This panel closes the back of an electrics box and carries its sockets. Heights are from the underside of the box's 15 mm floor plate, depths from the panel's outer face. The floor has a rebate 2.5 mm deep underneath, between side frames 250 mm apart, with M4 threads 10.5 mm in and 80 mm to each side of the middle. The lid's underside is at 236.5 mm and its M3 screw comes down 22 mm in, on the centreline. The side panels' inner faces are 287 mm apart. A socket plate, 244 by 78 mm, is centred 58 mm up, with M3 nuts at ±50 across by ±32.5 high and at ±115.5 on its centreline; the sockets on its outer face fill 200 by 50 mm. Plugs are pushed in and pulled out by hand, and the panel must be earthed. The yearly number is 300.

Hands push on the sockets, so the sheet needs stiff edges. The panel is 1.5 mm DC01, laser cut, folded inward at top and bottom, and powder coated.

The top flange is 32 mm deep and lies under the lid, with a pressed-in nut for the lid's screw. The lower hem is 17 mm deep, lies under the floor plate and takes two M4 screws from below. It is only 240 mm wide, because beyond that the floor must rest on the frames.

The width is 286.4 mm, which leaves 0.3 mm to each side panel. The sides can then be taken off alone.

One window of 218 by 54 mm passes all the sockets. It leaves 13 mm of overlap at the ends and 12 mm above and below for the socket plate's six screws. A separate plate lets the sockets be wired on the bench. A 4 mm hole takes a pressed-in earth stud. Round it the inner face is masked for coating, so that the toothed washer under the earth tag bites bare steel.

The model, in build123d:

```python
"""Rear panel. x is the depth inward from its outer face, y the height, with the floor plate's underside at y = 532, and z runs across from the middle."""

import math
from build123d import *

WIDTH, HEIGHT = 290, 770
HALF = WIDTH / 2
FRAME_TOP = 532
SHEET = 1.5
HOOD_L = 350
HOOD_LOW, HOOD_TOP, HOOD_IN = FRAME_TOP + 1, HEIGHT - SHEET, HALF - SHEET
SEAM, HEM, REAR_HEM = 0.3, 17, 120  # the panel stands between the sides, and its hem reaches under the floor plate
REAR_PATH = [(32, HOOD_TOP), (0, HOOD_TOP), (0, HOOD_LOW), (HEM, HOOD_LOW)]
FRONT_HEM_SCREWS, REAR_HEM_SCREWS = ([(x, y) for y in (-80, 80)] for x in (HOOD_L - 10.5, 10.5))
REAR_LID_SCREWS = [(22, 0)]
CLINCH = {3: (4.2, 6.3, 1.5), 4: (5.4, 7.9, 2)}  # self-clinching nuts: hole, body and height
CLINCH_HOLE = CLINCH[3][0]
PORT_Z = 590
PORT_WINDOW = (218, 54)
PORT_SCREWS = [(i * 50, j * 32.5) for i in (-1, 1) for j in (-1, 1)] + [(-115.5, 0), (115.5, 0)]
REAR_EARTH = (105, 670)
CLEAR = {2: 2.4, 2.5: 2.9, 3: 3.4, 4: 4.5, 5: 5.5, 6: 6.6}
POINT = math.tan(math.radians(20))  # of a 140 degree drill
X, Y, Z = Vector(1, 0, 0), Vector(0, 1, 0), Vector(0, 0, 1)


def bend(before, p, after, radius):
    """Start, middle and end of the arc that rounds the corner p."""
    a, b = (before - p).normalized(), (after - p).normalized()
    half = math.radians(a.get_angle(b)) / 2
    return (p + a * radius / math.tan(half), p + (a + b).normalized() * (radius / math.sin(half) - radius), p + b * radius / math.tan(half)) if radius else (p,)


def linked(bends):
    """The arcs of these corners and the lines between them."""
    edges = []
    for last, this in zip(bends, bends[1:]):
        if (last[-1] - this[0]).length > 1e-6:
            edges.append(Edge.make_line(last[-1], this[0]))
        if len(this) == 3:
            edges.append(Edge.make_three_point_arc(*this))
    return Wire(edges)


def outline(*corners):
    """A closed sketch through (x, y), or (x, y, radius) where the corner is rounded."""
    points = [Vector(c[0], c[1]) for c in corners]
    bends = [bend(points[k - 1], points[k], points[(k + 1) % len(points)], c[2] if len(c) > 2 else 0) for k, c in enumerate(corners)]
    return Face(linked(bends[-1:] + bends))


def rect(x0, x1, y0, y1, r=0):
    return outline((x0, y0, r), (x1, y0, r), (x1, y1, r), (x0, y1, r))


def centred(w, h, r=0, at=(0, 0)):
    return rect(at[0] - w / 2, at[0] + w / 2, at[1] - h / 2, at[1] + h / 2, r)


def disc(d, at=(0, 0)):
    return Face(Wire.make_circle(d / 2, Plane((*at, 0))))


def pad(sketch, z0, z1, on=Plane.XY, mode=Mode.ADD):
    """Extrudes one sketch, or several, from z0 to z1 above a plane."""
    faces = [face.moved(on.offset(z0).location) for face in (sketch if isinstance(sketch, list) else [sketch])]
    extrude(faces, amount=z1 - z0, dir=on.z_dir, mode=mode)


def cut(sketch, z0, z1, on=Plane.XY):
    pad(sketch, z0, z1, on, Mode.SUBTRACT)


def facing(point, way, x=None):
    """A place whose z points that way."""
    return Plane(point, x_dir=x, z_dir=way).location


def sink(points, way, profile):
    """Cuts a round hole of this (radius, depth) profile into the face that looks that way."""
    tool = Solid.revolve(outline((0, 0), *[(r, -deep) for r, deep in profile], (0, -profile[-1][1]) if profile[-1][0] else (0, -profile[-1][1] / 2)).moved(Plane.XZ.location), 360, Axis.Z)
    add([tool.moved(facing(p, way)) for p in points], mode=Mode.SUBTRACT)


def holes(points, way, d, depth, blind=False, lead=0):
    """Drilled or reamed holes; a blind one ends in the drill's point."""
    mouth = [(d / 2 + lead, 0), (d / 2, lead)] if lead else [(d / 2, 0)]
    sink(points, way, mouth + ([(d / 2, depth + 1), (0, depth + 1 + d / 2 * POINT)] if blind else [(d / 2, depth)]))


def folded(path, t, radius=None):
    """The section of a sheet that lies to the left of the path; its inner bend radius is t unless one is given."""
    points, radius = [Vector(*p) for p in path], radius or t
    lefts = [Z.cross((b - a).normalized()) for a, b in zip(points, points[1:])]
    pairs = list(zip(lefts[:1] + lefts, lefts + lefts[-1:]))
    radii = [(0, 0) if a is b else (radius + t, radius) if a.cross(b).Z > 0 else (radius, radius + t) for a, b in pairs]
    other = [p + (a + b) * t / (1 + a.dot(b)) for p, (a, b) in zip(points, pairs)]
    return outline(*[(p.X, p.Y, r) for p, (r, _) in zip(points, radii)], *[(p.X, p.Y, r) for p, (_, r) in zip(other, radii)][::-1])


rear = Plane((0, PORT_Z, 0), x_dir=Z, z_dir=-X)
with BuildPart() as panel:
    pad(folded(REAR_PATH[:-1], SHEET), SEAM - HOOD_IN, HOOD_IN - SEAM)
    cut(rect(0, SHEET, HOOD_LOW, HOOD_LOW + 3 * SHEET), -REAR_HEM - SHEET, REAR_HEM + SHEET)  # the hem lies between the frames
    pad(folded(REAR_PATH, SHEET), -REAR_HEM, REAR_HEM)
    holes([(x, HOOD_LOW, -y) for x, y in REAR_HEM_SCREWS], -Y, CLEAR[4], SHEET)
    cut([centred(*PORT_WINDOW, 10)] + [disc(CLEAR[3], p) for p in PORT_SCREWS], -SHEET, 0, rear)
    holes([(0, REAR_EARTH[1], -REAR_EARTH[0])], -X, 4, SHEET)
    holes([(x, HOOD_TOP, -y) for x, y in REAR_LID_SCREWS], Y, CLINCH_HOLE, SHEET)

result = panel.part
```
